Under the thin glove of a prosthetic hand, the back needs a firm, hand-shaped surface that keeps the glove off a spinning motor and carries the off switch. 200 hands are built a year, and there is little money for tooling.

Datum: the motor's axis and the chassis' back face; x toward the fingers, z toward the thumb.
- The motor is 32 mm across and stands 18.5 mm high.
- The chassis has M2.5 threads at (-10, -24) and (0, 26), through 7 mm of metal.
- The switch has a 7 mm body, 7 mm long, under a 9 mm flange. It sits at (-10, 22) with its flange 19.2 mm up, and is pressed through the glove.
- The glove's outer shape is given as a surface; its wall is 1 mm.
- The cover must come off for service once the glove is rolled back.

The outside is settled by the glove: a free-form surface 1 mm under its skin. A mould for such a shape doesn't pay at 200 a year, so I print it in PETG, which is tough enough for knocks on the back of the hand.

The wall is 1.6 mm. It runs from the wrist end of the palm toward the knuckles and vaults over the whole motor. The spinning rim reaches 16 mm from the motor's axis. A front edge at 13 mm would leave some 3 mm of the rim bare, and a knock could press the glove onto it. So across the motor's whole width the shell runs on under the glove to about 26 mm in front of the axis, 10 mm past the rim.

Two bosses, 7.5 mm in diameter, stand on the chassis and carry the shell. Each has a 2.8 mm hole and a counterbore, which puts the screw's head only 5 mm above the metal. An M2.5 × 10 screw then has 5 mm of thread in the chassis, and the clamped plastic is short and stiff.

The switch gets a 12 mm boss with a 7.1 mm hole. A counterbore of 9.4 mm sinks the flange, so the glove lies over the button without a hard edge.

The model, in build123d:

```python
"""Back cover, placed as in the hand: x toward the fingers, y out of the back of the hand, z toward the thumb.

The chassis' back face is y = 0, and the motor's axis lies at x = 100, z = -3. BACK_BOSSES and SWITCH_AT give x from the motor's axis,
but z from the wrist's axis, which lies 3 mm nearer the thumb.
"""

import functools
import math
from bisect import bisect
from itertools import accumulate
from build123d import *

DRIVE_X = 100
PLATE = (0, 7)
BLADES = {"index": (24, (164, -14), (161.5, -68), 9), "middle": (2, (160, -24), (152, -77), 9),
          "ring": (-16, (149.5, -40), (142, -78), 7), "little": (-33.9, (135.5, -52), (133, -71), 7)}
COVER_WALL, COVER_BOSS_D, BACK_BOSSES, BACK_BOSS_HIGH = 1.6, 7.5, [(-10, -27), (0, 23)], 5
SWITCH_AT, SWITCH, SWITCH_SEAT = (-10, 19), (7, 7), 19.2
GLOVE_WALL = 1
PALM = [
    ((-12, 0, 31), (-12, 0, -31), 31, 31, 2, 0),
    ((0, 0, 31), (0, 0, -31), 31, 31, 2, 0),
    ((12, 0, 31), (12, 0, -31), 31, 31, 2, 0),
    ((25, 0, 30.5), (25, 0, -30.5), 31, 30, 2, 0),
    ((38, 0, 30.5), (38, 0, -31), 32.5, 28.5, 2.1, 0),
    ((50, 0, 32), (50, -1, -33), 33, 27.5, 2.2, 0),
    ((60, -1, 33), (60, -3, -37), 33, 27, 2.4, 0),
    ((74, -1, 34), (72, -7, -42), 33.5, 27, 2.6, 0),
    ((88, 0, 35), (84, -11, -45), 30, 27, 2.7, 0),
    ((102, 1, 36), (96, -13, -46), 27, 26, 2.8, 0),
    ((116, 3, 34), (107, -14, -46), 24, 23, 2.8, -4),
    ((127, 1.5, 35), (116, -16, -46), 23.5, 20.5, 3, -15),
    ((137, -1, 35.5), (123, -21, -45.5), 17, 19, 3.4, -32),
    ((146, -8, 35.5), (127, -31, -44), 12, 13, 3.8, -48),
]
DIGITS = {
    "index": [((153.5, -17, 25), 10, 11), ((161, -28, 25), 10, 11), ((163, -41, 25), 9.8, 10), ((163, -54, 25), 9.6, 9.8), ((161, -65, 25), 9.6, 9.6), ((160, -74, 25), 7.8, 7.4), (161, -80.5, 25)],
    "middle": [((149, -23, 4), 9.8, 11), ((156.5, -35, 4), 10, 11), ((157, -49, 4), 9.8, 11), ((155.5, -62, 4), 9.4, 9.6), ((151, -74, 4), 9.5, 9.4), ((148.5, -83, 4), 7.6, 7.4), (149, -90.5, 4)],
    "ring": [((143, -33, -16), 8.4, 8.6), ((148, -44, -16), 8.8, 9.4), ((146.5, -55, -16), 9.2, 10.2), ((145, -66, -16), 8.8, 8.6), ((141.5, -76, -16), 9.2, 9.4), ((139.5, -84, -16), 7.4, 7.2), (139, -90, -16)],
    "little": [((131, -40, -35), 8.2, 8.6), ((135, -47, -35), 8.2, 8.6), ((135, -56, -35), 8.6, 9.4), ((135, -63, -35), 8.2, 8.6), ((133, -70, -35), 8.6, 8.8), ((131.5, -77, -35), 7, 7), (131, -82, -35)],
    "thumb": [((104, -15.5, 39), 18.5, 15.5), ((122, -26.5, 43.5), 13, 10.5), ((136, -33.5, 43.5), 13.5, 10.8), ((149, -40, 44.5), 13.6, 10.3), ((158.5, -46, 45), 12.4, 9.6), ((165, -50, 45), 9.4, 7.2), (170, -52.5, 45)],
}
THUMB_FROM, THUMB_BACK, THUMB_ROOT = (98, -11, 8), (0, -0.2, 1), (6, -1)
FOLDS = {
    "wrist roll": ((50, 26, 16), (57, 2, 33), 14, (0, 1.5, 2.5)),
    "heel of the hand": ((58, -14, 30), (65, -38, 2), 14, (0, -1.5, 1)),
    "back of the thumb": ((66, 16, 28), (92, 16, 30), 18, (0, 1.5, 1.5)),
    "root of the thenar": ((70, -32, 18), (71, -35, 6), 13, (0, -1.8, 0.5)),
    "thenar": ((78, -29, 26), (98, -30, 26), 14, (0, -2.5, -1.5)),
    "thenar dent": ((84, -31, 14), (100, -28, 13), 10, (0, 4.5, 0.5)),
    "thenar fold": ((76, -37, -2), (110, -27, 9), 13, (0, -5.5, 0.5)),
    "life line": ((86, -37, -12), (114, -27, 4), 9, (0, 2, 1.5)),
    "ball of the hand": ((70, -34, -22), (80, -36, -24), 18, (0, -2.5, -1)),
    "hypothenar": ((88, -35, -27), (106, -32, -28), 22, (3, -7, -1)),
    "finger roll": ((127, -21, 14), (124, -30, -12), 15, (5, -8, 0)),
    "end of the roll": ((125, -31, -18), (116, -31, -36), 15, (2, -8, -1)),
    "corner of the roll": ((118, -30, -30), (118, -28, -40), 10, (-4, -5, 0)),
    "side crease": ((111, -33, -26), (108, -30, -40), 8, (0, 4, 1.5)),
    "wrist bone": ((52, 17, -24), (62, 17, -25), 16, (0, 2.5, -2.5)),
    "back of the hand": ((99, 18, -15), (112, 17, -8), 30, (0, 6, 0)),
    "edge of the back": ((68, 19, -27), (78, 18, -27), 18, (0, 3, -1)),
    "little knuckle": ((129, 0, -33), (132, -3, -38), 13, (1, 1.5, -0.5)),
    "pad of the palm": ((102, -29, 8), (124, -23, 14), 15, (0, -2.5, 0)),
    "root of the index": ((116, -18, 24), (130, -15, 26), 13, (0, -3.5, 0.8)),
    "near wrist crease": ((42, -24, 21), (44, -32, 2), 5, (0, 0.7, -0.3)),
    "far wrist crease": ((50, -22, 24), (53, -33, 2), 5, (0, 0.7, -0.3)),
    "web fold": ((102, 9, 37), (113, 19, 27), 17, (0, 3, 4)),
    "web dent": ((109, 10, 35), (112, 3, 36), 9, (-1, 0, -2)),
    "web ridge": ((124, 15, 29), (125, 1, 36), 11, (1.5, 0.5, 2.5)),
    "knuckle crease": ((136, 4, 35), (129, -9, 35), 9, (-1, 0, -3.5)),
    "index knuckle": ((137, 11, 29), (147, 1, 30), 14, (1, 2, 1.5)),
}
KNUCKLE_ROW, WRINKLES, WRINKLE, CREASE_ROWS, CREASE = 2, (-6, -1.5, 3), (2.8, 0.5), (1, 3), (3.5, 0.8)
UP = (Align.CENTER, Align.CENTER, Align.MIN)
PALM_PLANE = Plane.XZ.shift_origin((DRIVE_X, 0, 0))


def mix(*terms):
    """The sum of weight x point over (weight, point) pairs."""
    return tuple(sum(w * p[k] for w, p in terms) for k in range(len(terms[0][1])))


def mean(points):
    return mix(*((1 / len(points), p) for p in points))


def palm_ring(radial, ulnar, palm, back, fullness, heading):
    """20 points at even steps round a section, from the thumb side over the palm."""
    middle, half = (Vector(radial) + Vector(ulnar)) / 2, (Vector(radial) - Vector(ulnar)) / 2
    dorsal, ring = Vector(0, 1, 0).rotate(Axis.Z, heading), []
    for way, depth in ((1, -palm), (-1, back)):
        turns = [k * math.pi / 100 for k in range(101)]
        fine = [middle + half * way * math.copysign(abs(math.cos(t)) ** (2 / fullness), math.cos(t)) + dorsal * depth * abs(math.sin(t)) ** (2 / fullness) for t in turns]
        run = [0, *accumulate((b - a).length for a, b in zip(fine, fine[1:]))]
        for step in (run[-1] * k / 10 for k in range(10)):
            i = bisect(run, step) - 1
            ring.append(tuple(fine[i] + (fine[i + 1] - fine[i]) * ((step - run[i]) / (run[i + 1] - run[i]))))
    return ring


def digit_planes(name):
    """A plane at each row of a digit: z along the digit, y toward its nail."""
    line = [Vector(row[0]) for row in DIGITS[name][:-1]] + [Vector(DIGITS[name][-1])]
    ways = [(after - before).normalized() for before, after in zip([Vector(THUMB_FROM) if name == "thumb" else line[0], *line], line[1:])]
    return [Plane(at, x_dir=Vector(THUMB_BACK).cross(way) if name == "thumb" else (0, 0, -1), z_dir=way) for at, way in zip(line, ways)]


def oval(plane, width, depth, count):
    return [tuple(plane.from_local_coords((width * math.cos(2 * math.pi * k / count), depth * math.sin(2 * math.pi * k / count)))) for k in range(count)]


class Cage:
    """Rings of points joined by quads, which a smooth skin of curved patches passes through. Each quad has a label: (part, row, column)."""

    def __init__(self, folds=()):
        self.points, self.quads, self.folds = [], {}, folds

    def add(self, points):
        self.points += [tuple(p) for p in points]
        return list(range(len(self.points) - len(points), len(self.points)))

    def band(self, part, row, near, far):
        for k in range(len(near)):
            self.quads[part, row, k] = (near[k - 1], near[k], far[k], far[k - 1])

    def cap(self, part, row, ring, tip):
        """Closes a ring with a dome of n x n quads."""
        n, at = len(ring) // 4, self.points
        rim = [(i, 0) for i in range(n)] + [(n, j) for j in range(n)] + [(n - i, n) for i in range(n)] + [(0, n - j) for j in range(n)]
        grid, centre = dict(zip(rim, ring)), mean([at[k] for k in ring])
        for i in range(1, n):
            for j in range(1, n):
                u, v = i / n - 0.5, j / n - 0.5
                rise = 1 - 2.6 * (u * u + v * v)
                grid[i, j], = self.add([mix((u, at[grid[n, j]]), (-u, at[grid[0, j]]), (v, at[grid[i, n]]), (-v, at[grid[i, 0]]), (rise, tip), (1 - rise, centre))])
        for i in range(n):
            for j in range(n):
                self.quads[part, row, i * n + j] = (grid[i, j], grid[i + 1, j], grid[i + 1, j + 1], grid[i, j + 1])

    def digit(self, name, root, first=0):
        """Grows a finger or the thumb from the loop of points at its root."""
        count = len(root)
        rings = [oval(plane, *row[1:], count) for plane, row in zip(digit_planes(name), DIGITS[name])][first:]
        near = min((root[k:] + root[:k] for k in range(count)), key=lambda loop: sum(math.dist(self.points[i], p) ** 2 for i, p in zip(loop, rings[0])))
        for row, ring in enumerate(rings, first):
            self.band(name, row, near, near := self.add(ring))
        self.cap(name, first + len(rings), near[count // 8:] + near[:count // 8], DIGITS[name][-1])

    def relax(self, chosen):
        """Draws these points toward their neighbours, which rounds a crotch into a web."""
        beside = {k: [self.points[q[q.index(k) - 1]] for q in self.quads.values() if k in q] for k in chosen}
        for k in chosen:
            self.points[k] = mix((0.3, self.points[k]), (0.7, mean(beside[k])))

    def nets(self, values):
        """The 4 x 4 control net of each quad's patch, and the point of the skin at each corner."""
        sides = {(q[k], q[k - 3]): (q[k - 1], q[k - 2]) for q in self.quads.values() for k in range(4)}
        round_about, inner = {}, {}
        for a, b in sides:
            round_about.setdefault(a, []).append(b)
        for (a, b), (c, d) in sides.items():
            n = len(round_about[a])
            inner[a, b] = mix((n / (n + 5), values[a]), (2 / (n + 5), values[b]), (2 / (n + 5), values[c]), (1 / (n + 5), values[d]))
        corner = {a: mean([inner[a, b] for b in ends]) for a, ends in round_about.items()}

        def edge(a, b):
            return mean([inner[s] for s in ((a, b), (a, sides.get((b, a), (0, 0))[1])) if s in inner])

        return {label: [[corner[a], edge(a, d), edge(d, a), corner[d]], [edge(a, b), inner[a, b], inner[d, a], edge(d, c)],
                        [edge(b, a), inner[b, c], inner[c, d], edge(c, d)], [corner[b], edge(b, c), edge(c, b), corner[c]]]
                for label, (a, b, c, d) in self.quads.items()}, corner

    @functools.cached_property
    def smooth(self):
        """Control nets of place and outward direction, drawn out until the skin meets the rings."""
        at, normals = [Vector(p) for p in self.points], {}
        for a, b, c, d in self.quads.values():
            for k in (a, b, c, d):
                normals[k] = normals.get(k, Vector()) + (at[c] - at[a]).cross(at[d] - at[b]).normalized()
        values = goals = {k: (*at[k], *normal.normalized()) for k, normal in normals.items()}
        for _ in range(3):
            corner = self.nets(values)[1]
            values = {k: mix((1, values[k]), (1, goal), (-1, corner[k])) for k, goal in goals.items()}
        return self.nets(values)[0]

    @functools.cache
    def patch(self, label):
        """One patch's net, made finer where a fold reaches it."""
        net = self.smooth[label]
        near = [fold for fold in self.folds if math.dist(net[0][0][:3], mean(fold[:2])) < math.dist(*fold[:2]) / 2 + fold[2] + 40]
        sample, through = sampling()
        spots = both_ways(sample, net) if near else []
        moved = [[folded(spot, near) for spot in line] for line in spots]
        return net if moved == spots else both_ways(through, moved)

    def net(self, label, depth):
        return [[mix((1, p[:3]), (-depth, p[3:])) for p in line] for line in self.patch(label)]

    def rims(self, labels, depth):
        """The control points of each free edge of these patches, by its two corners."""
        sides = {}
        for label in labels:
            net, corners = self.net(label, depth), self.quads[label]
            for k, rim in enumerate(([line[0] for line in net], net[-1], [line[-1] for line in net][::-1], net[0][::-1])):
                sides[corners[k], corners[k - 3]] = rim
        return {(a, b): rim for (a, b), rim in sides.items() if (b, a) not in sides}

    def faces(self, labels, depth):
        return [Face.make_bezier_surface(self.net(label, depth)) for label in labels]

    def layer(self, labels, outside, inside):
        """The solid between two depths under these patches."""
        return self.stack([(labels, outside, inside)])

    def stack(self, layers):
        """The solid of several layers, each just under the one before: its patches, and its two depths."""
        faces, above = [], []
        for labels, outside, inside in [*layers, ([], layers[-1][2], None)]:
            faces += self.faces([label for label in self.quads if (label in labels) != (label in above)], outside)
            faces += self.walls(labels, outside, inside)
            above = labels
        return Solid(Shell(faces))

    def walls(self, labels, outside, inside):
        return [Face.make_bezier_surface(list(pair)) for pair in zip(self.rims(labels, outside).values(), self.rims(labels, inside).values())]


def pushed(point, folds):
    """A point of the smooth hand, moved by the folds that reach it."""
    moves = [(1, point)]
    for a, b, width, push in folds:
        middle, half = mean([a, b]), math.dist(a, b) / 2
        along = sum((p - m) * (q - m) for p, q, m in zip(point, b, middle)) / half
        depth = 1 - (along / (half + width)) ** 2 - (math.dist(point, middle) ** 2 - along ** 2) / width ** 2
        if depth > 0:
            moves.append((depth ** 3, push))
    return mix(*moves)


def folded(spot, folds):
    """The place and outward direction of a spot of skin, once folded."""
    place = pushed(spot[:3], folds)
    if place == spot[:3]:
        return spot
    out = Vector(spot[3:])
    across = out.cross(Vector(3, 2, 1)).normalized()
    a, b = (Vector(pushed(mix((1, spot[:3]), (0.01, tuple(way))), folds)) - Vector(place) for way in (across, out.normalized().cross(across)))
    return (*place, *(a.cross(b).normalized() * out.length))


def blend(degree, t):
    return [math.comb(degree, k) * t ** k * (1 - t) ** (degree - k) for k in range(degree + 1)]


def both_ways(matrix, net):
    """The matrix applied to a net of points along its rows and its columns."""
    for _ in range(2):
        net = [[mix(*zip(weights, line)) for line in net] for weights in matrix]
    return net


@functools.cache
def sampling(degree=7):
    """Matrices that sample a cubic patch, and that lay a finer patch through the samples."""
    spots = [(1 - math.cos(math.pi * k / degree)) / 2 for k in range(degree + 1)]
    rows = [blend(degree, t) + [float(t == s) for s in spots] for t in spots]
    for k in range(degree + 1):
        pivot = [v / rows[k][k] for v in rows[k]]
        rows = [pivot if i == k else [v - row[k] * p for v, p in zip(row, pivot)] for i, row in enumerate(rows)]
    return [blend(3, t) for t in spots], [row[degree + 1:] for row in rows]


def digit_folds(name):
    """A digit's wrinkles or creases, as folds."""
    planes = digit_planes(name)
    lines = [(KNUCKLE_ROW, along, 1, *WRINKLE) for along in WRINKLES] if name == "thumb" else [(row, 0, -1, CREASE[0], -CREASE[1]) for row in CREASE_ROWS]
    folds = []
    for row, along, side, reach, proud in lines:
        plane, (_, width, depth) = planes[row], DIGITS[name][row]
        ends = [tuple(plane.from_local_coords((end * 0.55 * width, side * 0.92 * depth, along))) for end in (-1, 1)]
        folds.append((*ends, reach, tuple(plane.y_dir * side * proud)))
    return folds


@functools.cache
def hand():
    """The cage of the whole hand: the thumb grows from a window in the palm, the fingers from its last ring."""
    cage = Cage([*FOLDS.values(), *(fold for name in DIGITS for fold in digit_folds(name))])
    rings = [cage.add(palm_ring(*row)) for row in PALM]
    for row in range(len(rings) - 1):
        cage.band("palm", row, rings[row], rings[row + 1])
    row, column = THUMB_ROOT
    for i in range(row, row + 4):
        for k in range(column + 1, column + 5):
            del cage.quads["palm", i, k % 20]
    root = ([rings[row][column + k] for k in range(4)] + [rings[row + i][column + 4] for i in range(4)]
            + [rings[row + 4][column + 4 - k] for k in range(4)] + [rings[row + 4 - i][column] for i in range(4)])
    cage.digit("thumb", root)
    cage.relax(root[6:15])
    last, at = rings[-1], cage.points
    webs = [last[0], *cage.add([mean([at[last[k]], at[last[-k]]]) for k in (3, 5, 7)]), last[10]]
    for f, name in enumerate(BLADES):
        cage.digit(name, [webs[f], *last[2 * f + 1:2 * f + 4], webs[f + 1], *(last[k - 2 * f - 3] for k in range(3))])
    cage.relax(webs[1:4])
    return cage


def palm_patches(rows, columns):
    return [label for label in hand().quads if label[0] == "palm" and label[1] in rows and label[2] in columns]


def back_seats():
    return [Plane(PALM_PLANE.from_local_coords((*place, PLATE[0] - BACK_BOSS_HIGH)), x_dir=(1, 0, 0), z_dir=(0, 1, 0)) for place in BACK_BOSSES]


def switch_seat():
    return Plane(PALM_PLANE.from_local_coords((*SWITCH_AT, -SWITCH_SEAT)), x_dir=(1, 0, 0), z_dir=(0, 1, 0))


def cover(patches, wall, bosses, beyond=()):
    """A shell just under the glove. Each boss: its seat, diameter and height under the seat; unless it is only a foot, its hole and counterbore.
    A boss at the edge ends under the patches beyond it."""
    halfway = hand().layer([*patches, *beyond], 0, GLOVE_WALL + wall / 2)
    with BuildPart() as shell:
        add(hand().layer(patches, GLOVE_WALL, GLOVE_WALL + wall))
        for seat, diameter, high, *bores in bosses:
            with BuildPart(mode=Mode.PRIVATE) as boss:
                with Locations(seat.offset(-high)):
                    Cylinder(diameter / 2, 30, align=UP)
                add(halfway, mode=Mode.SUBTRACT)
            add(boss.solids().sort_by_distance(seat.offset(-high).origin)[0])
            if bores:
                with Locations(seat):
                    Hole(bores[0] / 2, high + 1)
                    Cylinder(bores[1] / 2, 30, align=UP, mode=Mode.SUBTRACT)
    return shell.part


bosses = [(seat, COVER_BOSS_D, BACK_BOSS_HIGH, 2.8, 5) for seat in back_seats()]

# In front of the motor the shell runs on by a row, past the spinning rim
patches = palm_patches(range(5, 10), range(11, 20)) + palm_patches([10], range(14, 19))

result = cover(patches, COVER_WALL, bosses + [(switch_seat(), SWITCH[0] + 5, 3, SWITCH[0] + 0.1, SWITCH[0] + 2.4)])
```
